This is the frame of a drill press vise, 4,000 a year; it stands on the drill table among chips and oil. Heights are from the table. A Tr22 x 5 steel screw runs through it on the centre line at 46 mm and pushes a sliding jaw with 7 kN; the work returns that force at up to 74.5 mm. The jaw is 39 mm long, slides at 30 mm and carries a 12 mm plate, which opens 128 mm from a second 12 mm plate. The frame holds that one, 125 mm wide, by two M8 screws from behind, at 50 mm, 36 mm each side of centre. Under the jaw run a tongue 48.9 mm wide and a keeper 66 mm wide with its top at 18.9 mm; both reach up to 19 mm behind the jaw, below 29 mm. A 25 mm drill passes down the middle. M12 bolts slide in from both sides, with 24 mm washers 75 mm from centre.

The frame needs bearing faces, a nut and two stiff uprights in one piece. Grey iron, sand cast, gives all three, and 4,000 a year pays for the pattern.

The thread is cut in the 29 mm bridge. About 25.5 mm engages, so the flanks carry only some 9 MPa and need no bush.

A 49 mm slot steers the tongue and lets the drill through. It continues under the bridge, so the tongue can pass. The rails' undersides are milled at 19 mm, which leaves the keeper 0.1 mm.

The fixed jaw is 23.5 mm thick at its root and sees about 48 MPa with the load at the top. Its screw heads are sunk in the back.

An 8 mm run-out at each end of the ways frees the grinding wheel; the 12 mm plate covers the far one. The bolt slots are open to the side, 14 mm wide at half the flange's height, and flare at the mouth. Cast faces have 1.5° of draft.

The model, in CadQuery:

```python
"""Body."""

import cadquery as cq
from math import cos, radians, sin, tan

DRAFT = 1.5
STOCK = 2.5  # left on cast faces that are machined
EDGE_R = 2
COVE_R = 3
BODY_L = 250
BED_W = 122
WAY_Z = 30
FLANGE_W, FLANGE_END_W, FLANGE_T = 176, 131, 15
BOLT_Y, BOLT_SLOT_X = 131, 69
BOLT_SLOT_W, BOLT_SLOT_R = 14, 0.5  # for M12 table bolts with ISO 7089 washers, in 14 mm T-slots
FLARE_X, FLARE, FLARE_R = 78, 22, 8
BRIDGE_T, BRIDGE_Z, BRIDGE_TOP_W, SHOULDER_Z = 29, 71, 53, 48
SEAT_Y = 220  # seat of the fixed plate
JAW_TOP_Z = 69
BACK_LEAN = 10  # back of the fixed jaw
SLOT_W = 49
RUNNER_W, RUNNER_Z = 69, 19
CHANNEL_W, CHANNEL_Z, CORE_TAPER = 78, 10, 0.5
ROOF_Z, ROOF_RISE = 30.5, 1.5
RUNOUT_W, RUNOUT_DEPTH, RUNOUT_R = 8, 1.5, 1.5  # wheel run-out at each end of the ways; the fixed plate covers the far one
PLATE_T = 12
PLATE_SCREW_PITCH, PLATE_SCREW_Z = 72, 50
JAW_L = 39
SOCKET_DEPTH = 22
SCREW_Z = 46
PITCH = 5
THREAD_L = 162
ROOT_W = 1.8
FLANK = 15
NUT_BORE, NUT_D = 17, 22.5  # cut in the bridge
NUT_SINK_D, NUT_SINK_ANGLE = 23, 118
HEAD_L = 42
NECK_L = 7.5
TIP_L = 20
BAR_DROOP = 22
M8_CLEAR = 9
COUNTERBORE_D = 14
FIXED_GRIP = 7
GAP = 3
SLOPE = tan(radians(DRAFT))
JAW_Y = SEAT_Y - 2 * PLATE_T - GAP
SCREW_L = HEAD_L + NECK_L + THREAD_L + TIP_L
NUT_SINK_TIP = (SCREW_Z + STOCK) * SLOPE + NUT_SINK_D / 2 / tan(radians(NUT_SINK_ANGLE / 2))
HEAD_Y = JAW_Y - JAW_L + SOCKET_DEPTH - SCREW_L
NUT_Y = HEAD_Y + HEAD_L + NECK_L - PITCH * BAR_DROOP / 360  # the nut's groove starts here, on its +x side
SIDES = (-1, 1)


def creases(part, above):
    """The sharp edges of a casting that reach above a height."""
    found = []
    faces = [(face, face.Edges()) for face in part.faces().vals()]
    for edge in part.edges().vals():
        if edge.BoundingBox().zmax <= above:
            continue
        middle = edge.positionAt(0.5)
        normals = [face.normalAt(middle) for face, edges in faces if any(edge.isSame(e) for e in edges)]
        if len(normals) == 2 and normals[0].getAngle(normals[1]) > radians(5):
            found.append(edge)
    return found


def thread_groove(root_d, crest_d):
    """One turn of a trapezoidal groove about z, from its root to a little past the crest."""
    root = root_d / 2
    depth = 1.2 * (crest_d - root_d) / 2
    mouth = ROOT_W / 2 + abs(depth) * tan(radians(FLANK))
    helix = cq.Wire.makeHelix(PITCH, PITCH, root)
    return (
        cq.Workplane("XZ")
        .polyline([(root, -ROOT_W / 2), (root + depth, -mouth), (root + depth, mouth), (root, ROOT_W / 2)])
        .close()
        .sweep(cq.Workplane(obj=helix), isFrenet=True)
        .val()
    )


def bolt_slot_outline(z):
    """The outline of the drafted bolt slot on the +x side, at a height."""
    r = BOLT_SLOT_W / 2 - (FLANGE_T / 2 - z) * SLOPE
    flare_r = FLARE_R - (z + STOCK) * SLOPE
    flare = radians(FLARE)
    x, y = FLARE_X - FLARE_R * tan(flare / 2), r + flare_r  # centre of the flare's arc
    mid_x, mid_y = x + flare_r * sin(flare / 2), y - flare_r * cos(flare / 2)
    end_x, end_y = x + flare_r * sin(flare), y - flare_r * cos(flare)
    mouth_x = FLARE_X + BOLT_SLOT_W * cos(flare)
    mouth_y = end_y + (mouth_x - end_x) * tan(flare)
    return (
        cq.Workplane("XY", origin=(0, BOLT_Y, z))
        .moveTo(mouth_x, mouth_y)
        .lineTo(end_x, end_y)
        .threePointArc((mid_x, mid_y), (x, r))
        .lineTo(BOLT_SLOT_X, r)
        .threePointArc((BOLT_SLOT_X - r, 0), (BOLT_SLOT_X, -r))
        .lineTo(x, -r)
        .threePointArc((mid_x, -mid_y), (end_x, -end_y))
        .lineTo(mouth_x, -mouth_y)
        .close()
        .val()
    )


def body_pattern():
    """The outside of the body as cast, with stock under it, on the ways and on the plate seat."""
    top, seat, wall = WAY_Z + STOCK, SEAT_Y - STOCK, BED_W / 2
    # Outline with curved flanges
    outline = (
        cq.Workplane("XY", origin=(0, 0, -STOCK))
        .moveTo(FLANGE_END_W / 2, 0)
        .threePointArc((FLANGE_W / 2, BODY_L / 2), (FLANGE_END_W / 2, BODY_L))
        .lineTo(-FLANGE_END_W / 2, BODY_L)
        .threePointArc((-FLANGE_W / 2, BODY_L / 2), (-FLANGE_END_W / 2, 0))
        .close()
        .extrude(BRIDGE_Z + 2 * STOCK, taper=DRAFT)
    )
    # Section through flanges and bridge
    half = [(FLANGE_W, -STOCK), (FLANGE_W, FLANGE_T), (wall - FLANGE_T * SLOPE, FLANGE_T),
            (wall - 2 * BRIDGE_Z * SLOPE, 2 * BRIDGE_Z)]
    section = (
        cq.Workplane("XZ")
        .polyline(half + [(-x, z) for x, z in reversed(half)])
        .close()
        .extrude(-BODY_L)
        .edges("|Y")
        .filter(lambda e: abs(e.Center().x) < wall and abs(e.Center().z - FLANGE_T) < 0.01)
        .fillet(COVE_R)
    )
    # Side view: bridge, bed and fixed jaw
    side = (
        cq.Workplane("YZ", origin=(-FLANGE_W, 0, 0))
        .polyline([
            (-1, -STOCK), (BODY_L - 1, -STOCK), (BODY_L - 1 - JAW_TOP_Z * tan(radians(BACK_LEAN)), JAW_TOP_Z),
            (seat + (JAW_TOP_Z - top) * SLOPE, JAW_TOP_Z), (seat, top), (BRIDGE_T, top),
            (BRIDGE_T - (BRIDGE_Z - top) * SLOPE, BRIDGE_Z), (-1, BRIDGE_Z),
        ])
        .close()
        .extrude(2 * FLANGE_W)
        .edges("|X")
        .filter(lambda e: abs(e.Center().z - top) < 0.01)
        .fillet(COVE_R)
    )
    # Shoulders of the bridge
    shoulder = (
        cq.Workplane("XZ")
        .polyline([(wall, SHOULDER_Z), (wall, BRIDGE_Z), (BRIDGE_TOP_W / 2, BRIDGE_Z)])
        .close()
        .extrude(-BRIDGE_T)
    )
    pattern = outline.intersect(section).intersect(side).cut(shoulder).cut(shoulder.mirror("YZ"))
    pattern = pattern.newObject(creases(pattern, 0)).fillet(EDGE_R)
    # Bolt slots, open to the side and at size half way up the flange; their edges are only broken, which leaves a seat for the washer
    slot = cq.Workplane(
        obj=cq.Solid.makeLoft([bolt_slot_outline(-STOCK), bolt_slot_outline(FLANGE_T + COVE_R)], True)
    )
    pattern = pattern.cut(slot).cut(slot.mirror("YZ"))
    rims = [e for e in creases(pattern, 0) if abs(e.positionAt(0.5).y - BOLT_Y) < BOLT_SLOT_W]
    return pattern.newObject(rims).fillet(BOLT_SLOT_R)


def channel_core():
    """The stepped channel under the body as it is cored, with stock on the runners and in the slot."""
    step, slot, ledge = RUNNER_W / 2 - STOCK, SLOT_W / 2 - STOCK, RUNNER_Z - STOCK
    half = [(slot + CORE_TAPER, ledge), (step, ledge), (step + CORE_TAPER, CHANNEL_Z), (CHANNEL_W / 2, CHANNEL_Z),
            (CHANNEL_W / 2 + CORE_TAPER, -STOCK)]
    section = (
        cq.Workplane("XZ")
        .moveTo(-slot, ROOF_Z)
        .threePointArc((0, ROOF_Z + ROOF_RISE), (slot, ROOF_Z))
    )
    for x, z in half + [(-x, z) for x, z in reversed(half)]:
        section = section.lineTo(x, z)
    return (
        section.close()
        .extrude(-BODY_L)
        .edges("|Y")
        .filter(lambda e: e.Center().z > 0)
        .fillet(EDGE_R)
    )


body = body_pattern().cut(channel_core())

# Underside, runners for the keeper, and slot
on_floor = (True, True, False)
body = (
    body
    .cut(cq.Workplane("XY", origin=(0, 0, -STOCK)).box(2 * FLANGE_W, 3 * BODY_L, STOCK, centered=on_floor))
    .cut(cq.Workplane("XY").box(RUNNER_W, 3 * BODY_L, RUNNER_Z, centered=on_floor))
    .cut(cq.Workplane("XY").box(SLOT_W, 3 * BODY_L, ROOF_Z, centered=on_floor))
)

# Ways and plate seat, with a run-out at each end
ways = cq.Workplane("XY", origin=(0, BRIDGE_T, WAY_Z)).box(
    2 * BED_W, SEAT_Y - BRIDGE_T, BRIDGE_Z, centered=(True, False, False)
)
for y in (BRIDGE_T, SEAT_Y - RUNOUT_W):
    ways = ways.union(
        cq.Workplane("XY", origin=(0, y, WAY_Z - RUNOUT_DEPTH))
        .box(2 * BED_W, RUNOUT_W, RUNOUT_W, centered=(True, False, False))
        .edges("|X")
        .fillet(RUNOUT_R)
    )
body = body.cut(ways)

# The nut, countersunk where the screw goes in
nut_sink = cq.Solid.makeCone(
    NUT_SINK_TIP * tan(radians(NUT_SINK_ANGLE / 2)), 0, NUT_SINK_TIP,
    cq.Vector(0, 0, SCREW_Z), cq.Vector(0, 1, 0),
)
nut_bore = cq.Workplane("XZ", origin=(0, NUT_Y, SCREW_Z)).circle(NUT_BORE / 2).extrude(-(BRIDGE_T - NUT_Y + 1))
groove = thread_groove(NUT_D, NUT_BORE)
nut_thread = cq.Workplane("XY").newObject([
    groove.moved(cq.Location(cq.Vector(0, NUT_Y + k * PITCH, SCREW_Z), cq.Vector(1, 0, 0), -90))
    for k in range(BRIDGE_T // PITCH + 3)
])
body = body.cut(cq.Workplane(obj=nut_sink)).cut(nut_bore).cut(nut_thread)

# Screws of the fixed plate, sunk in the back of the jaw
plate_screws = [(s * PLATE_SCREW_PITCH / 2, PLATE_SCREW_Z) for s in SIDES]
grip_plane = cq.Plane(origin=(0, SEAT_Y + FIXED_GRIP, 0), xDir=(1, 0, 0), normal=(0, -1, 0))
body = (
    body
    .cut(cq.Workplane(grip_plane).pushPoints(plate_screws).circle(M8_CLEAR / 2).extrude(FIXED_GRIP))
    .cut(cq.Workplane(grip_plane).pushPoints(plate_screws).circle(COUNTERBORE_D / 2).extrude(-(BODY_L - SEAT_Y)))
)

result = body
```
